This piece is the visible top of a small toy drone, and its power button. It lies on a frame domed to 43 mm above the ground at x 0, y -10, with radii of 68 mm across and 450 mm along. The frame is 52 mm wide at its shoulders, and its nose is at about y -70.

Four cups in the frame take the cover's fixings, at x ±7.5, y 28.5 (floor at 38.2) and x ±16.5, y -57 (floor at 35.8). Each cup is 3.3 mm wide at its floor, with a hole for a 1.4 mm screw from below. No fixing may show from above.

The switch is at x 0, y -3. Its top is at 34.3 and it travels 0.3 mm. A 3 mm hole in the frame leads to it. Propeller tips sweep over the front shoulders at 45.8. We need 100,000 a year.

I make the cover and its button as one ABS moulding, which saves a loose button and its spring. The skin is 0.9 mm thick and its top stands 2.6 mm above the frame's dome. At the front shoulders that is about 40 mm above the ground, nearly 6 mm under the blades.

Four 3.1 mm bosses reach down into the cups and take the screws from below, so the top stays clean.

The button is a disc 11 mm across on a tongue 5.4 mm wide, cut free by a 0.6 mm slot. A 2 mm plunger under it ends 0.4 mm above the switch, so a press needs 0.7 mm. Over 10.8 mm of tongue that strains the root by about 0.8 %, which ABS can repeat. A 4.6 mm collar round the plunger is too wide for the frame's hole and stands 1 mm above the frame. The disc tilts as the tongue bends, so the collar's far edge lands after about 0.8 mm. The switch is at its end at 0.7 mm, so a harder push first bends the switch's board by some 0.1 mm, and then the frame takes it. A power symbol stands 0.3 mm proud on the disc.

CAD program (CadQuery, mm):

```python
"""Top cover."""

import math
import cadquery as cq

STUB_WALL = 1.1
COVER_WALL = 0.9
DRAFT = 2.0
PIN_DRAFT = 0.7
SMALL_PILOT = 1.1
SMALL_BOSS = 3.1
PILOT_DEPTH = 4.8
CROWN_Z = 43
CROWN_ACROSS, CROWN_ALONG, CROWN_Y = 68, 450, -10
COVER = [(0, -71.6, 40), (18.6, -65.6, 4), (26, -54.4, 4), (26, -19.9, 3), (18.2, -9.3, 1.5), (12.3, 34, 0), (0, 36.4, 45)]
COVER_EDGE = 2.2
COVER_RISE = 2.6
COVER_SCREWS, CUP_DEPTH = [(7.5, 28.5), (16.5, -57)], 2.7  # each with its mirror image
BUTTON_Y, BUTTON_D, TONGUE_W, TONGUE_END, BUTTON_SLOT = -3, 12.2, 6.6, -13.8, 0.6
BUTTON_GAP, BUTTON_STROKE = 0.4, 1  # to the switch, and to the stop on the frame
SYMBOL_D, SYMBOL_LINE, SYMBOL_RISE = 7.4, 1.0, 0.3
ARM_TOP = 33.9
FORK_ROOF = ARM_TOP + 0.1
STUB_TOP = FORK_ROOF + STUB_WALL
BOARD_Z = 28.5
BOARD_T = 0.8
SWITCH_H = 5
BOARD_TOP = BOARD_Z + BOARD_T


def tan(degrees):
    return math.tan(math.radians(degrees))


def whole(half):
    """A half outline and its mirror image; points on the centre line count only where they are rounded."""
    return [p for p in half if p[0] or p[2]] + [(-x, y, r) for x, y, r in reversed(half) if x]


def pair(*places):
    return [(side * x, y) for x, y in places for side in (1, -1)]


def outline(corners, inset=0.0, z=0.0):
    """A level wire, counter-clockwise through corners (x, y, radius), moved in by inset."""
    points, arcs = [cq.Vector(x, y, z) for x, y, _ in corners], []
    for k, (point, corner) in enumerate(zip(points, corners)):
        a, b = (point - points[k - 1]).normalized(), (points[(k + 1) % len(points)] - point).normalized()
        turn = math.atan2(a.cross(b).z, a.dot(b))
        point = point + cq.Vector(-a.y - b.y, a.x + b.x, 0) * (inset / (1 + a.dot(b)))
        r = corner[2] and max(corner[2] - inset * math.copysign(1, turn), 0.2)
        reach = r * math.tan(abs(turn) / 2)
        arcs.append((point - a * reach, point + (b - a).normalized() * (r / math.cos(turn / 2) - r), point + b * reach))
    edges = []
    for arc, following in zip(arcs, arcs[1:] + arcs[:1]):
        if (arc[0] - arc[2]).Length > 1e-6:
            edges.append(cq.Edge.makeThreePointArc(*arc))
        if (arc[2] - following[0]).Length > 1e-6:
            edges.append(cq.Edge.makeLine(arc[2], following[0]))
    return cq.Wire.assembleEdges(edges)


def prism(corners, z0, z1, inset=0.0, draft=0.0):
    """From z0 to z1, narrowing by its draft."""
    wires = [outline(corners, inset, z0), outline(corners, inset + abs(z1 - z0) * tan(draft), z1)]
    return cq.Workplane(obj=cq.Solid.makeLoft(wires, True))


def peg(x, y, d, z0, z1, draft=PIN_DRAFT):
    """A boss or a core pin, d across at z0, narrowing toward z1."""
    length = z1 - z0
    return cq.Solid.makeCone(d / 2, d / 2 - length * tan(draft), length, cq.Vector(x, y, z0), cq.Vector(0, 0, 1))


def crown_at(x, y, rise=0.0):
    """Height of the body's doubly curved top, raised by rise."""
    return CROWN_Z + rise - x * x / (2 * (CROWN_ACROSS + rise)) - (y - CROWN_Y) ** 2 / (2 * CROWN_ALONG)


def crown(rise=0.0):
    """All that lies under that top."""
    wide, long = 36, 85
    points = [
        [cq.Vector(x, y, crown_at(x, y, rise)) for y in range(CROWN_Y - long, CROWN_Y + long + 1, 10)]
        for x in range(-wide, wide + 1, 4)
    ]
    top = cq.Face.makeSplineApprox(points, tol=1e-3, minDeg=3, maxDeg=8)
    return cq.Workplane(obj=cq.Solid.extrudeLinear(top, cq.Vector(0, 0, -50 - rise)))


def cup_floor(x, y):
    return round(crown_at(x, y) - CUP_DEPTH, 1)


def cover_skin(inset=0.0):
    """The cover's outline drawn up to the crown, with a rounded shoulder."""
    return (
        prism(whole(COVER), STUB_TOP, CROWN_Z + 5, inset, DRAFT)
        .intersect(crown(COVER_RISE - inset))
        .faces(">Z")
        .edges()
        .fillet(COVER_EDGE - inset)
    )


cover = cover_skin().cut(cover_skin(COVER_WALL)).cut(crown())
for x, y in pair(*COVER_SCREWS):
    floor = cup_floor(x, y)
    cover = cover.union(peg(x, y, SMALL_BOSS, floor, crown_at(x, y, COVER_RISE - COVER_WALL / 2), -PIN_DRAFT))
    cover = cover.cut(peg(x, y, SMALL_PILOT, floor, floor + PILOT_DEPTH - 0.3))

# The button is a tongue of the cover, with a plunger down to the switch and a collar that stops on the frame
tongue = BUTTON_Y - TONGUE_END
slot = (
    cq.Sketch()
    .circle(BUTTON_D / 2)
    .push([(0, -tongue / 2)])
    .rect(TONGUE_W, tongue)
    .reset()
    .circle(BUTTON_D / 2 - BUTTON_SLOT, mode="s")
    .push([(0, -tongue / 2 - BUTTON_SLOT)])
    .rect(TONGUE_W - 2 * BUTTON_SLOT, tongue + 2 * BUTTON_SLOT, mode="s")
    .reset()
)
cover = cover.cut(cq.Workplane("XY", origin=(0, BUTTON_Y, CROWN_Z)).placeSketch(slot).extrude(COVER_RISE + 1))

mid_wall = crown_at(0, BUTTON_Y, COVER_RISE - COVER_WALL / 2)
cover = cover.union(peg(0, BUTTON_Y, 2, BOARD_TOP + SWITCH_H + BUTTON_GAP, mid_wall, -PIN_DRAFT))
cover = cover.union(peg(0, BUTTON_Y, 4.6, crown_at(0, BUTTON_Y, BUTTON_STROKE), mid_wall, -DRAFT))

bar = SYMBOL_D / 2 + 0.5
symbol = (
    cq.Sketch()
    .circle(SYMBOL_D / 2)
    .circle(SYMBOL_D / 2 - SYMBOL_LINE, mode="s")
    .push([(0, -SYMBOL_D / 2)])
    .rect(3 * SYMBOL_LINE, SYMBOL_D, mode="s")
    .reset()
    .push([(0, -bar / 2)])
    .rect(SYMBOL_LINE, bar)
    .reset()
)
cover = cover.union(
    cq.Workplane("XY", origin=(0, BUTTON_Y, mid_wall)).placeSketch(symbol).extrude(COVER_WALL / 2 + SYMBOL_RISE)
)

result = cover
```
